Design the base of a belt-driven linear axis, 1,500 long. x runs from one end, y from the centre plane, z from the underside.

- It rests on a milled pad with M5 threads at x 40, 400, 900 and 1,450, y ±18.5.
- Rail: 20 wide, seated at z 23 from x 40 to 1,300, M5 screws every 60 from x 70. Its blocks are 44 wide and pass 4.6 above the seat.
- A slider 96 wide passes at z 53.
- The belt, 20 wide, returns between z 8 and 12.
- Pulley heads at both ends: M5 at y ±27.5, z 16; 4 mm dowels at z 45.
- On the -y side at z 36, M6 screws for end stops at x 8, 32, 1,398 and 1,422. At z 30, M3 pairs 9 apart for sensors, centred on x 85, 125 and 1,345.
- Load: 450 N down, 1,100 N on a stop.
- 80 a year, in overspray.

A constant section with many threads, and 120 m of it a year, suits an extrusion of its own in 6063-T6. Milling this trough and its closed belt tunnel from solid isn't practical at 1.5 m.

The section is 64 wide. Two 8.5 mm walls stand 47 apart and end at z 51, 2 mm under the slider. They give the M6 stop screws 8.5 mm of thread. The belt returns through a tunnel 23 x 11 under the rail, shielded from overspray.

The floor lies at z 22, so the heads of the M5 hold-down screws end at 27, and the blocks pass 0.6 above them. Only the rail's seat, 1 mm higher, is milled, because an extruded face isn't straight enough for a profile rail. Twenty-one M5 threads hold the rail. The dowel holes in the ends are reamed to line up the pulley heads.

The part in CadQuery (millimetres):

```python
"""Y base."""

import cadquery as cq

PITCH = {3: 0.5, 4: 0.7, 5: 0.8, 6: 1, 8: 1.25, 10: 1.5, 12: 1.75, 16: 2}  # ISO metric coarse
TAP_DRILL = {3: 2.5, 4: 3.3, 5: 4.2, 6: 5, 8: 6.8, 10: 8.5, 12: 10.2, 16: 14}
CLEAR = {3: 3.4, 4: 4.5, 5: 5.5, 6: 6.6, 8: 9, 10: 11}
MODULE_W = 64
MODULE_WALL_H = 51
MODULE_INSIDE = 47
SEAT_H = 23
FLOOR_H = 22
PORT_Y = 27.5
PORT_Z = 16
DOWEL_Z = 45
DOWEL_D = 4
DOWEL_L = 16
HOLD_Y = 18.5  # screws that hold the module down
BELT_W = 20
RAIL_PITCH = 60
GUIDE_H = 30
SLIDER_Z = SEAT_H + GUIDE_H
SLIDER_L = 220
SLIDER_TAIL = 90
STOP_L = 40
STOP_SCREW_Z = 36
STOP_HOLES = [(-12, 0), (12, 0)]
BUFFER_L = 20
OVERTRAVEL = {"X": 65, "Y": 25, "Z": 12}  # from limit sensor to buffer: 10 ms at full speed, and the way to brake from it
HOME_STEP = {"X": 40, "Y": 40, "Z": 24}  # the home sensor lies so far inside a limit
SENSOR_REACH = 21
SENSOR_GAP = 2
SENSOR_HOLES = [(-4.5, 0), (4.5, 0)]
Y_START = 245
Y_LENGTH = 1500
Y_RAIL = 1260
BRIDGE_Y, Y_RANGE = 825, (-410, 590)  # stroke
Y_HOLDS = (40, 400, 900, 1450)
SENSOR_Z = SLIDER_Z - SENSOR_GAP - SENSOR_REACH


def module_stations():
    """Along a module: the middle of its rail, its two stops, and its limit, home and limit sensors."""
    slider, (low, high) = BRIDGE_Y - Y_START, Y_RANGE
    first, last = slider + low - SLIDER_L / 2, slider + high + SLIDER_L / 2 + SLIDER_TAIL
    stop, limit = BUFFER_L + STOP_L / 2, OVERTRAVEL["Y"]
    return slider + (low + high) / 2, (first - stop, last + stop), (first + limit, first + limit + HOME_STEP["Y"], last - limit)


def module_section():
    """The extruded base: a rail seat between two walls, over a tunnel for the belt's return run."""
    w, i, tunnel = MODULE_W / 2, MODULE_INSIDE / 2, BELT_W / 2 + 1.5
    half = [(w, 0), (w, 5), (w - 3, 5), (w - 3, 9), (w, 9), (w, MODULE_WALL_H), (i, MODULE_WALL_H), (i, FLOOR_H), (tunnel, FLOOR_H), (tunnel, SEAT_H)]
    return half + [(-y, z) for y, z in half[::-1]], [(-tunnel, 4), (tunnel, 4), (tunnel, 15), (-tunnel, 15)]


def blind(d, depth):
    """A hole along x that ends in the drill's point."""
    profile = [(0, 0), (0, d / 2), (depth, d / 2), (depth + 0.3 * d, 0)]
    return cq.Workplane("XY").polyline(profile).close().revolve(360, (0, 0), (1, 0))


def tap(m, depth):
    """A blind thread, drilled three pitches deeper."""
    thread = cq.Workplane("YZ").circle(m / 2).extrude(depth)
    return blind(TAP_DRILL[m], depth + 3 * PITCH[m]).union(thread)


middle, stops, sensors = module_stations()
section, tunnel = module_section()
wall = (MODULE_W - MODULE_INSIDE) / 2
front = cq.Workplane("XZ", origin=(0, -MODULE_W / 2, 0))

base = (
    cq.Workplane("YZ")
    .polyline(section).close()
    .polyline(tunnel).close()
    .extrude(Y_LENGTH)
    # rail screws
    .copyWorkplane(cq.Workplane("XY", origin=(middle, 0, SEAT_H)))
    .rarray(RAIL_PITCH, 1, Y_RAIL // RAIL_PITCH, 1)
    .circle(5 / 2)
    .cutBlind(-9)
    # hold-down screws
    .copyWorkplane(cq.Workplane("XY", origin=(0, 0, FLOOR_H)))
    .pushPoints([(x, y) for x in Y_HOLDS for y in (-HOLD_Y, HOLD_Y)])
    .circle(CLEAR[5] / 2)
    .cutBlind(-FLOOR_H)
    # stops and sensors, through the front wall only
    .copyWorkplane(front)
    .pushPoints([(x + dx, STOP_SCREW_Z) for x in stops for dx, _ in STOP_HOLES])
    .circle(6 / 2)
    .cutBlind(-wall)
    .copyWorkplane(front)
    .pushPoints([(x + dx, SENSOR_Z) for x in sensors for dx, _ in SENSOR_HOLES])
    .circle(3 / 2)
    .cutBlind(-wall)
)

# threads and dowel holes in both ends
port = tap(5, 16)
dowel = blind(DOWEL_D, DOWEL_L / 2 + 2)
for y in (-PORT_Y, PORT_Y):
    for hole in (port.translate((0, y, PORT_Z)), dowel.translate((0, y, DOWEL_Z))):
        base = base.cut(hole).cut(hole.mirror("YZ", (Y_LENGTH / 2, 0, 0)))

result = base
```
